This deck closes the bottom of a racing quadcopter and carries its battery and flight controller. Measure x forward from the craft's mid-length.

It spans two upright plates, 1.5 mm thick and 42 mm apart. Each has slots of 8.3 × 1.7 mm at x = −49, 13 and 71.5. The battery, 39 mm wide and 135 g, slides in over the rear edge and rests from there to x = 32; a 20 g landing makes it press with 26.5 N. The controller stands on four rubber posts, 7 mm across with M3 threads, on a 30.5 mm square centred at x = 58. A 16 mm strap passes round the rear edge. The side plates give cover from x = −60 to 95. Build rate: 1,000 a year.

Slots 1.7 mm wide call for 1.5 mm sheet. Phenolic laminate is cheap and insulates under the controller, and a flat outline is quick to rout.

The deck runs from x = −56 to 78. It is 42 mm wide, with three 7 mm tabs a side that end flush with the plates' outer faces. The tabs' corners are rounded to lead them in. A routed inside corner would keep the deck off the plates, so each tab root has a relief of 0.8 mm radius.

Taken as a strip over the 62 mm between the rear and middle tabs, the landing load gives 26.5 × 62 / 8 = 205 N mm, or 13 MPa. The area under the battery stays whole. Under the controller a 22 × 18 mm window saves about 0.8 g, and four 3.2 mm holes take the posts' screws.

CAD program (CadQuery, mm):

```python
"""Floor."""

import cadquery as cq

PLATE_T = 1.5
INNER_Y = 21  # half the gap between the plates
OUTER_Y = INNER_Y + PLATE_T
CORNER_R = 3
CUT_R = 0.8  # least inside corner that the router leaves
FLOOR_X = (-56, 78)
FLOOR_TABS = (-49, 13, 71.5)
FLOOR_TAB = 7
FLOOR_WINDOW = (22, 18)  # under the flight controller
M3_CLEAR = 3.2
FC_CENTRE_X = 58
FC_HOLES = 30.5
TAB_R = 0.4


def deck_plate(ends, tabs, tab):
    """A plate that spans the body, with tabs on both sides and a relief at each tab's root."""
    half = (
        cq.Workplane("XY")
        .moveTo(ends[0], 0)
        .lineTo(ends[0], INNER_Y - CUT_R)
        .radiusArc((ends[0] + CUT_R, INNER_Y), CUT_R)
    )
    for x in tabs:
        left, right = x - tab / 2, x + tab / 2
        half = (
            half.lineTo(left - 2 * CUT_R, INNER_Y)
            .sagittaArc((left, INNER_Y), -CUT_R)
            .lineTo(left, OUTER_Y - TAB_R)
            .radiusArc((left + TAB_R, OUTER_Y), TAB_R)  # the rounded corners lead the tab in
            .lineTo(right - TAB_R, OUTER_Y)
            .radiusArc((right, OUTER_Y - TAB_R), TAB_R)
            .lineTo(right, INNER_Y)
            .sagittaArc((right + 2 * CUT_R, INNER_Y), -CUT_R)
        )
    half = (
        half.lineTo(ends[1] - CUT_R, INNER_Y)
        .radiusArc((ends[1], INNER_Y - CUT_R), CUT_R)
        .lineTo(ends[1], 0)
        .close()
        .extrude(PLATE_T)
    )
    return half.mirror("XZ", union=True)


FC_SCREWS = [(i * FC_HOLES / 2, k * FC_HOLES / 2) for i in (-1, 1) for k in (-1, 1)]

window = (
    cq.Workplane("XY", origin=(FC_CENTRE_X, 0, 0))
    .rect(*FLOOR_WINDOW)
    .extrude(PLATE_T)
    .edges("|Z")
    .fillet(CORNER_R)
)
screw_holes = (
    cq.Workplane("XY", origin=(FC_CENTRE_X, 0, 0))
    .pushPoints(FC_SCREWS)
    .circle(M3_CLEAR / 2)
    .extrude(PLATE_T)
)

floor = deck_plate(FLOOR_X, FLOOR_TABS, FLOOR_TAB).cut(window).cut(screw_holes)

result = floor
```
